A small underwater vehicle carries each headlamp at the front of a dry side tube, and this part is that tube's front half. Measured from its rear face, it is welded over a spigot 27.9 mm across and 5 mm long on a 32 mm body, and a lead conduit 11.9 mm across enters from one side at 16 mm, and its 14 mm shoulder stops against the outside, 16 mm from the axis. The lamp's shoulder, 32 mm across, seats at 142 mm; its plug reaches 16 mm inside, is 28.45 mm across with one O-ring of 2 mm cord in a 25.3 mm groove, and widens to 29.4 mm over the last 7 mm, where four M3 screws hold it 4.5 mm from the shoulder, on the diagonals. Sea water presses with 1.5 MPa; 120 are needed a year.

The neighbours set length and diameter, so the work lies in the wall and the seal. I take 6061-T6 tube, 32 x 2 mm, which welds to the body behind it; its hoop stress is 1.5 x 16 / 2 = 12 MPa.

The front end is turned. A 28.5 mm seat squeezes the 2 mm cord into 1.6 mm, or 20%. Ahead of it the bore opens to 29.5 mm, and the four 3.4 mm screw holes lie in this relief. The O-ring thus passes their edges unsqueezed and then meets a gentle 1.4 mm taper. The holes are also outboard of the seal, so they need no sealing.

Behind the seat the bore stays at 28 mm, which slides over the spigot with 0.1 mm to spare. One 12 mm hole in the side takes the conduit. Both ends have 0.5 mm outside chamfers.

The part in build123d (millimetres):

```python
"""Lamp tube, along X. Its rear face is at x = 17, its front end at x = 159."""

import math
from collections import namedtuple
from build123d import *

X, Y, Z = Vector(1, 0, 0), Vector(0, 1, 0), Vector(0, 0, 1)
CLEAR = {2: 2.4, 2.5: 2.9, 3: 3.4, 4: 4.5, 5: 5.5, 6: 6.6}  # ISO 273 medium holes
POINT = 0.3  # height of a 118 degree drill point, per diameter
Drilled = namedtuple("Drilled", "at along d depth tap tap_depth pitch countersink ream", defaults=(0, 0, 0, 0, 0))


def drilled(at, along, d, depth, countersink=0):
    return Drilled(Vector(at), Vector(along), d, depth, countersink=countersink)


def radial(angle):
    """The way out from the X axis, turned from Y toward Z."""
    return Vector(0, math.cos(math.radians(angle)), math.sin(math.radians(angle)))


def around(x, d, angles):
    """Places on a diameter, each with its way in."""
    return [(X * x + radial(a) * d / 2, -radial(a)) for a in angles]


def stepped(start, *steps, edge=0.4, bore=False):
    """The (x, diameter) points of a turned face, from (diameter, to x) steps. Its proud corners are chamfered."""
    way, points = (-1 if bore else 1), []
    for k, (d, end) in enumerate(steps):
        before = way * (d - steps[k - 1][0]) if k else math.inf
        after = way * (d - steps[k + 1][0]) if k + 1 < len(steps) else math.inf
        first, last = (round(min(edge, rise / 4), 1) if d and rise > 0 else 0 for rise in (before, after))
        points += [(start, d - way * 2 * first), (start + first, d)] if first else [(start, d)]
        points += [(end - last, d), (end, d - way * 2 * last)] if last else [(end, d)]
        start = end
    return points


TUBE_D = 32
TUBE_BORE = 28
SEAM_X = 17
CONDUIT_D = 12
CONDUIT_X = 33
PLUG_SEAT = 28.5
PLUG_LENGTH = 16
PLUG_SCREW_X = 4.5
PLUG_RELIEF, PLUG_RELIEF_LENGTH, SMALL_LEAD_IN = 29.5, 7, 1.4


def plug_seat(end):
    relief = end - PLUG_RELIEF_LENGTH
    return [(end - PLUG_LENGTH - 2, TUBE_BORE), (end - PLUG_LENGTH - 1.5, PLUG_SEAT), (relief - SMALL_LEAD_IN, PLUG_SEAT), (relief, PLUG_RELIEF), (end - 0.2, PLUG_RELIEF), (end, PLUG_RELIEF + 0.4)]


def tube_holes(x, angles, d=TUBE_D):
    return [drilled(*place, CLEAR[3], 4) for place in around(x, d, angles)]


DIAGONALS = (45, 135, 225, 315)
LAMP_X = 159
LAMP_TUBE_OUT = stepped(SEAM_X, (TUBE_D, LAMP_X), edge=0.5)
LAMP_TUBE_IN = [(SEAM_X, TUBE_BORE)] + plug_seat(LAMP_X)
LAMP_TUBE_HOLES = tube_holes(LAMP_X - PLUG_SCREW_X, DIAGONALS) + [drilled((CONDUIT_X, TUBE_D / 2, 0), -Y, CONDUIT_D, 9)]


def half_section(outside, inside=None):
    """What is revolved about X, from (x, diameter) points. A third number is the radius of an arc that reaches the point."""
    inside = inside or [(outside[0][0], 0), (outside[-1][0], 0)]
    with BuildSketch() as section:
        with BuildLine():
            for points in (outside, inside, [outside[0][:2], inside[0][:2]], [outside[-1][:2], inside[-1][:2]]):
                for a, b in zip(points, points[1:]):
                    if len(b) == 3:
                        RadiusArc((a[0], a[1] / 2), (b[0], b[1] / 2), b[2])
                    elif math.dist(a[:2], b) > 1e-6:
                        Line((a[0], a[1] / 2), (b[0], b[1] / 2))
        make_face()
    return section.sketch


def cut_holes(holes):
    for hole in holes:
        d = hole.ream or hole.d
        wall = [(0, hole.tap), (hole.tap_depth, hole.tap), (hole.tap_depth, d)] if hole.tap else [(0, d)]
        if hole.countersink:
            wall = [(0, hole.countersink), ((hole.countersink - d) / 2, d)]
        section = half_section(wall + [(hole.depth, d), (hole.depth + POINT * d, 0)])
        revolve(along(hole.at, hole.along) * section, Axis(hole.at, hole.along), mode=Mode.SUBTRACT)


def along(at, way, up=None):
    """The place that lays a piece's X along way."""
    way = Vector(way)
    return Plane(at, x_dir=way, z_dir=up or (Z if abs(way.X) > 0.5 else X)).location


with BuildPart() as tube:
    revolve(half_section(LAMP_TUBE_OUT, LAMP_TUBE_IN), Axis.X)
    cut_holes(LAMP_TUBE_HOLES)

result = tube.part
```
